- A camera turns in a round opening in a drone's belly. This part closes off the hull round it, so that rain and dust can't reach the electronics.
- Datum: the camera's upright turning axis; z = 0 at the underside of the floor above.
- The camera sweeps a radius of 126 mm and sways a little on rubber mounts.
- Hull opening: radius 130, cut 8.2° off upright. At the hull's inner face it so reaches 130 mm from the axis at the sides, 134.5 in front and 135.5 at the rear. The hull's inner face is curved; near the opening it lies 134 mm below the floor in front, 136 at the sides and 184 at the rear.
- A frame crosses 137 mm ahead of the axis.
- Load: only air and splashes.
- 40 a year.

The space for this wall is narrowest in front: outside the hull opening at 134.5 mm, inside the frame at 137. I put the inner face at 135 and make the wall 1.5 mm, which leaves 0.5 mm to the frame and 9 to the camera's sweep. At the rear the opening reaches 135.5, so the wall's inner 0.5 mm hangs over it and only 1 mm of the edge is left to bond. That is too little to rely on for a seal: a 3 mm fillet of adhesive must be run along the outside of the wall's foot there, before the floor goes on.

The top edge is flat and is bonded under the floor. The bottom edge has to follow a hull that curves both ways, so its height runs from about 134 to 184 mm. Rolled sheet would need that edge cut to a template and a seam closed. Sintered nylon gives the ring and its saddle-shaped edge in one piece without tools, which suits 40 a year. With no load to carry, it needs no ribs or flanges. The bottom edge stops 0.12 mm off the skin, for adhesive.

The part in CadQuery (millimetres):

```python
"""Camera well, drawn in the drone's frame: y runs from nose to tail and z up. The camera's axis stands at x = 0, y = 440, and the floor's underside lies at z = 440."""

import math
import cadquery as cq

HULL_WALL = 2.5
BOND = 0.05  # a bond line
FIT = 0.12  # between a skin and the frame or rib bonded into it
RIM_PAST, SKIRT = 1.2, 14  # the room inside the hull's skin runs on past its rim, then up in a skirt
WING_Z, NOSE_Z = 575, 410  # the chine rises from the nose to the wing's chord plane
DECK_END = 1140
HULL_END = 1770
COWL_END = 2010
FUSELAGE = [(0, 14, 403, 418), (6, 32, 396, 426), (22, 60, 385, 439), (55, 96, 369, 460), (110, 134, 351, 493), (200, 171, 328, 547),
            (320, 198, 300, 618), (450, 213, 274, 687), (600, 219, 250, 728), (750, 220, 241, 732), (900, 220, 243, 711), (DECK_END, 220, 253, 660),
            (1340, 220, 260, 642), (1600, 213, 268, 628), (HULL_END, 191, 282, 611), (1850, 178, 292, 598), (1930, 164, 311, 578), (COWL_END, 147, 340, 550)]
HULL_FULL = 2.9
HULL_LEAN = 0.07
PLY = 6
FLOOR_Z = 446
BALL_AT = (0, 440, 229)
WELL_R = 130
DOWN = cq.Vector(0, 0, -1)


def eased(rows, count):
    """Rows at even steps, on curves that pass through the given ones and never overshoot them."""
    steps = [math.dist(a, b) for a, b in zip(rows, rows[1:])]
    rates = [[(v - u) / h for u, v in zip(a, b)] for a, b, h in zip(rows, rows[1:], steps)]
    slopes = [rates[0], *([2 * p * q / (p + q) if p * q > 0 else 0 for p, q in zip(a, b)] for a, b in zip(rates, rates[1:])), rates[-1]]
    out = []
    for i in range(count):
        s, k = i * sum(steps) / (count - 1), 0
        while k < len(steps) - 1 and s > steps[k]:
            s, k = s - steps[k], k + 1
        t, h = s / steps[k], steps[k]
        out.append([(1 + 2 * t) * (1 - t) ** 2 * a + t * (1 - t) ** 2 * h * p + t * t * (3 - 2 * t) * b + t * t * (t - 1) * h * q
                    for a, b, p, q in zip(rows[k], rows[k + 1], slopes[k], slopes[k + 1])])
    return out


FINE_FUSELAGE = eased(FUSELAGE, 500)


def row_at(fine, y):
    k = min(max(sum(row[0] <= y for row in fine), 1), len(fine) - 1)
    return [u + (v - u) * (y - fine[k - 1][0]) / (fine[k][0] - fine[k - 1][0]) for u, v in zip(fine[k - 1], fine[k])]


def spread(fine, count):
    """Points at even steps along a run of close points."""
    run = [0]
    for a, b in zip(fine, fine[1:]):
        run.append(run[-1] + math.dist(a, b))
    out = []
    for k in range(count):
        s = run[-1] * k / count
        i = sum(r <= s for r in run) - 1
        out.append([u + (v - u) * (s - run[i]) / (run[i + 1] - run[i]) for u, v in zip(fine[i], fine[i + 1])])
    return out + [fine[-1]]


def stations(fine, start, end, count):
    """Values of y between two stations, closer where the shape changes fast."""
    return [row[0] for row in spread([row_at(fine, start), *(r for r in fine if start + 1 < r[0] < end - 1), row_at(fine, end)], count)]


def quarter(half, high, full, lean):
    """Close points (across, up) from a section's widest line to its crown."""
    turns = [k * (math.pi / 2) / 120 for k in range(120)]
    rise = [math.sin(t) ** (2 / full) for t in turns]
    return [((half - min(lean * abs(high), half / 2) * r) * math.cos(t) ** (2 / full), high * r) for t, r in zip(turns, rise)] + [(0, high)]


def arch(y, mid, side):
    """A section across y, from its left rim to its right."""
    return [cq.Vector(u, y, mid + v) for u, v in spread(side + [(-u, v) for u, v in side[-2::-1]], 18)]


def chine_z(y):
    return NOSE_Z + (WING_Z - NOSE_Z) * y / DECK_END


def hull_section(y):
    _, half, belly, _ = row_at(FINE_FUSELAGE, y)
    mid = chine_z(y)
    return arch(y, mid, quarter(half, belly - mid, HULL_FULL, HULL_LEAN))


def curve(points):
    return cq.Edge.makeSpline(points, parameters=list(range(len(points))))


def inward(grid, wall):
    """The grid of a skin's inner face."""
    def ahead(line, k):
        if k in (0, len(line) - 1):
            return line[1] * 4 - line[0] * 3 - line[2] if k == 0 else line[k] * 3 - line[k - 1] * 4 + line[k - 2]
        return line[k + 1] - line[k - 1]

    columns = list(zip(*grid))
    normals = [[ahead(row, j).cross(ahead(columns[j], i)).normalized() for j in range(len(row))] for i, row in enumerate(grid)]
    row, j = grid[len(grid) // 2], len(grid[0]) // 2
    sign = wall * math.copysign(1, normals[len(grid) // 2][j].dot((row[0] + row[-1]) * 0.5 - row[j]))
    return [[p + n * sign for p, n in zip(*pair)] for pair in zip(grid, normals)]


def hull_body(wall):
    """The room under the hull's skin. It runs on past its rim, and past its open aft end."""
    grid = [hull_section(y) for y in stations(FINE_FUSELAGE, 0, HULL_END + 56, 40)]
    rows = inward(grid, wall)
    level = sum(p.y for p in rows[0]) / len(rows[0])
    rows[0] = [cq.Vector(p.x, level, p.z) for p in rows[0]]
    level = grid[-1][0].y + 10
    rows[-1] = [p + (q - p) * ((level - p.y) / (q.y - p.y)) for p, q in zip(rows[-1], rows[-2])]
    wires = []
    for row in rows:
        for end, near, far in ((0, 1, 2), (-1, -2, -3)):
            row[end] += (row[end] * 3 - row[near] * 4 + row[far]).normalized() * RIM_PAST
        out = cq.Vector(math.copysign(0.1, row[-1].x - row[0].x), 0, 0)
        hem = [row[-1], row[-1] + (out - DOWN) * SKIRT, row[0] - (out + DOWN) * SKIRT, row[0]]
        wires.append(cq.Wire.assembleEdges([curve(row), *(cq.Edge.makeLine(a, b) for a, b in zip(hem, hem[1:]))]))
    return cq.Solid.makeLoft(wires)


def make_camera_well():
    """Keeps the weather out of the hull, from the camera's opening up to the floor."""
    return (
        cq.Workplane("XY", origin=(BALL_AT[0], BALL_AT[1], FLOOR_Z - PLY - BOND))
        .circle(WELL_R + 6.5)
        .circle(WELL_R + 5)
        .extrude(-220)
        .intersect(cq.Workplane(obj=hull_body(HULL_WALL + FIT)))
    )


result = make_camera_well()
```
